Fits on either end of an actuator's carriage, turns its guide balls round and spreads grease. Datum: block end face; x from centre, z from rail underside.

- Balls 2.381 leave at x ±17.25 and return at x ±12.45, z 9.5 and 15.5. Half-round inner guides, radius 1.4, 9.6 long, stand at x ±14.85, z 12.5.
- Rail: channel 35 wide, floor z 6; grooves 2.5 mm, centred at x ±17.21, z 9.54 and 15.46.
- Screw: 8 mm, z 16.
- Block: 2 mm holes, 2.5 deep, at x ±11, z 19; M2 screws at x ±9.5, z 12.5.
- M3 grease nipple: x 8.5, z 22.
- Side covers, 1 thick, lie with their underside at z 21.1, from x ±15.6 outward; they hook in by ears 1.3 thick, 1.5 from the block, x 12.4 to 13.4, up to z 23.3.
- Outer face: a seal plate, over 0.3 x 3.6 strip tabs with a 1.7 hole at x ±13.6, z 12.5, floating 0.35 either way.
- Top below z 26; 10,000 a year.

So many small channels in one piece call for moulding. Acetal slides well, withstands grease and is quiet under the balls.

The cap is 6 mm thick. The ball channels, 2.6 mm wide on a 2.4 mm turn, reach 3.7 deep and leave about 2 behind them. Lips of 2.3 mm reach into the rail's grooves, 0.1 clear, and guide the balls out of them.

Grease enters at the top of a ring round the screw, so both sides get the same. The upper rows are nearer, so their branches are 0.6 wide against 1 for the lower ones; the screw's is 0.5.

Two pegs, 0.08 oversize, hold the cap until its screws are in. Each cover's ear enters by a window and slides into a slot behind it. Outside, beds 1 mm deep with a 1.6 mm pin hold the strip tabs loosely. Core-outs leave a 1.7 mm floor to limit sink.

The model, in CadQuery:

```python
"""End cap. y = 0 lies on the block; the balls turn round in four channels."""

import math
import cadquery as cq

AXIS_Z = 16                                    # screw axis above the base
MOULD_DRAFT = 0.6                              # mouldings
LEAD_IN = 0.3
M3 = 3
M2_CLEAR = 2.2
GUIDE_BALL = 2.381                             # 3/32 inch
ROW_X, ROW_Z = 17.25, (9.5, 15.5)
RACE_D = 2.5
RACE_SHIFT = (RACE_D - GUIDE_BALL) / 2 * math.cos(math.radians(45))   # of each groove's centre: the ball touches both without play
TURN_R, RETURN_D = 2.4, 2.6
ROW_MID = sum(ROW_Z) / 2
TURN_X, RETURN_X = ROW_X - TURN_R, ROW_X - 2 * TURN_R
BLOCK_TOP_W = 31
BLOCK_BOTTOM, SHOULDER_Z, BLOCK_EDGE = 6.8, 21.1, 0.6
CAP_SCREW_X = 9.5
PEG_X = 11
PEG_Z = 19
PEG_D = 2
PEG_L = 2
PEG_PRESS = 0.08                               # the pegs hold each end cap until its screws are in
CAP_T, CAP_W, CAP_TOP, CAP_BORE = 6, 34.2, 24.8, 9
CAP_FLOOR = 1.7                                # under the core-outs
CAP_CORES = [(0, 9, 20, 2), (0, 22.7, 11, 1.8), (-10.9, 18.7, 9.4, 1.8), (10.9, 18.7, 9.4, 1.8),
             (-8.1, 16.6, 3.8, 2.8), (8.1, 16.6, 3.8, 2.8)]    # x, z, width, height
SCOOP_D, SCOOP_START = 2.3, 1.5                # lips that reach into the rail's grooves
GUIDE_R, GUIDE_L = 1.4, 9.6
GREASE_R, GREASE_FEED_Z, GREASE_DEPTH = 6.3, 23.7, 0.6         # ring round the screw, and the lane to its top
GREASE_W, GREASE_FEED_W, GREASE_UPPER_W, GREASE_SCREW_W = 1, 0.8, 0.6, 0.5
NIPPLE_X, NIPPLE_Z = 8.5, 22
STRIP_T = 0.3
STRIP_X = 18.5
TAB_W = 3.6
TAB_END_X = 11.8
TAB_PIN_X = 13.6
TAB_PIN_D = 1.6
TAB_FLOAT = 0.35                               # either way in its bed, so that no error in length bows the strip
SIDE_SEAL_T = 1
EAR_Y, EAR_L, HOOK_X, HOOK_H = 1.5, 1.3, 12.4, 2.2
MOULDED_PLAY = 0.1
TAB_BED_W, TAB_BED_DEPTH = TAB_W + MOULDED_PLAY, STRIP_T + 2 * TAB_FLOAT
SIDES = (-1, 1)
CAP_SCREWS = [(s * CAP_SCREW_X, ROW_MID) for s in SIDES]
PEGS = [(s * PEG_X, PEG_Z) for s in SIDES]
RAIL_RACES = [(ROW_X - RACE_SHIFT, z - s * RACE_SHIFT) for s, z in zip(SIDES, ROW_Z)]


def across(y):
    """The plane square to the rail at y: its sketch reads (x, z), and it looks toward the block."""
    return cq.Workplane("XZ", origin=(0, y, 0))


def both_sides(half):
    return half + [(-x, z) for x, z in reversed(half)]


def hook_section(play=0):
    """Corners (x, z) of the side seal's ear, which hooks into the end cap."""
    inner, outer, low, high = HOOK_X - play, HOOK_X + SIDE_SEAL_T + play, SHOULDER_Z, SHOULDER_Z + SIDE_SEAL_T + play
    top, edge = SHOULDER_Z + HOOK_H + play, BLOCK_TOP_W / 2 + MOULDED_PLAY
    return [(inner, low), (edge, low), (edge, high), (outer, high), (outer, top), (inner, top)]


# Body up to the shoulders, and the narrower neck above them
flank = CAP_W / 2
cap = (
    across(CAP_T)
    .polyline(both_sides([(flank - BLOCK_EDGE, BLOCK_BOTTOM), (flank, BLOCK_BOTTOM + BLOCK_EDGE), (flank, SHOULDER_Z)]))
    .close()
    .extrude(CAP_T, taper=MOULD_DRAFT)
)
neck = (
    across(CAP_T)
    .center(0, (AXIS_Z + CAP_TOP) / 2)
    .rect(BLOCK_TOP_W, CAP_TOP - AXIS_Z)
    .extrude(CAP_T, taper=MOULD_DRAFT)
)
scoops = (
    across(CAP_T)
    .pushPoints(both_sides(RAIL_RACES))
    .circle(SCOOP_D / 2)
    .extrude(CAP_T - SCOOP_START, taper=MOULD_DRAFT)
)
pegs = across(0).pushPoints(PEGS).circle((PEG_D + PEG_PRESS) / 2).extrude(PEG_L)
pegs = pegs.faces("<Y").edges().chamfer(LEAD_IN)
cap = cap.union(neck).union(scoops).union(pegs)

# Ball channels, and the seats of the turn guides
channel = (
    cq.Workplane("XZ")
    .moveTo(0, -RETURN_D / 2)
    .lineTo(TURN_R, -RETURN_D / 2)
    .threePointArc((TURN_R + RETURN_D / 2, 0), (TURN_R, RETURN_D / 2))
    .lineTo(0, RETURN_D / 2)
    .close()
    .revolve(360, (0, 0), (0, 1))
)
for s in SIDES:
    for z in ROW_Z:
        cap = cap.cut(channel.translate((s * TURN_X, 0, z)))
guide_seats = (
    cq.Workplane("XY", origin=(0, 0, ROW_MID - (GUIDE_L + MOULDED_PLAY) / 2))
    .pushPoints([(s * TURN_X, 0) for s in SIDES])
    .circle(GUIDE_R)
    .extrude(GUIDE_L + MOULDED_PLAY)
)
cap = cap.cut(guide_seats)

# Grease enters a ring at its top, so both sides get the same; the upper rows' branches are narrower, as they are nearer
grease = cq.Sketch()
ring_drop = AXIS_Z - ROW_Z[0]
for half, mode in ((GREASE_R + GREASE_W / 2, "a"), (GREASE_R - GREASE_W / 2, "s")):
    grease = (
        grease
        .push([(0, AXIS_Z)]).circle(half, mode=mode).reset()
        .push([(0, AXIS_Z - ring_drop / 2)]).rect(2 * half, ring_drop, mode=mode).reset()
    )
feed_drop = GREASE_FEED_Z - AXIS_Z - GREASE_R
grease = (
    grease
    .push([(0, ROW_Z[0])]).rect(2 * RETURN_X, GREASE_W).reset()
    .push([(0, ROW_Z[0] + ring_drop / 2)]).rect(GREASE_SCREW_W, ring_drop).reset()
    .push(both_sides([((GREASE_R + RETURN_X) / 2, ROW_Z[1])])).rect(RETURN_X - GREASE_R, GREASE_UPPER_W).reset()
    .push([(NIPPLE_X / 2, GREASE_FEED_Z)]).rect(NIPPLE_X + GREASE_W, GREASE_FEED_W).reset()
    .push([(x, GREASE_FEED_Z - feed_drop / 2) for x in (0, NIPPLE_X)]).rect(GREASE_W, feed_drop).reset()
    .clean()
)
cap = cap.cut(across(0).placeSketch(grease).extrude(-GREASE_DEPTH))

# A side seal's ear enters by a window and slides on into the slot behind it
slot = across(0).polyline(hook_section(MOULDED_PLAY)).close().extrude(-EAR_Y - EAR_L - MOULDED_PLAY)
window = (
    across(0)
    .moveTo(HOOK_X, SHOULDER_Z)
    .rect(ROW_X - HOOK_X, HOOK_H + MOULDED_PLAY, centered=False)
    .extrude(-EAR_Y)
)
hook = slot.union(window)
cap = cap.cut(hook).cut(hook.mirror("YZ"))

# Outer face: core-outs, and the beds of the ball retainers' tabs with a pin in each
for x, z, width, height in CAP_CORES:
    cap = cap.cut(across(CAP_T).center(x, z).rect(width, height).extrude(CAP_T - CAP_FLOOR, taper=MOULD_DRAFT))
tab_beds = (
    across(CAP_T)
    .pushPoints([(s * (TAB_END_X + STRIP_X) / 2, ROW_MID) for s in SIDES])
    .rect(STRIP_X - TAB_END_X + 4 * MOULDED_PLAY, TAB_BED_W)
    .pushPoints([(s * TAB_PIN_X, ROW_MID) for s in SIDES])
    .circle(TAB_PIN_D / 2)
    .extrude(TAB_BED_DEPTH)
)
cap = cap.cut(tab_beds)

# Screw bore, narrowing toward the outer face
bore = cq.Workplane("ZX").center(AXIS_Z, 0).circle(CAP_BORE / 2).extrude(CAP_T, taper=MOULD_DRAFT)
cap = cap.cut(bore)

# Cap screws and grease nipple
cap = cap.cut(across(CAP_T).pushPoints(CAP_SCREWS).circle(M2_CLEAR / 2).extrude(CAP_T))
cap = cap.cut(across(CAP_T).center(NIPPLE_X, NIPPLE_Z).circle(M3 / 2).extrude(CAP_T))

result = cap
```
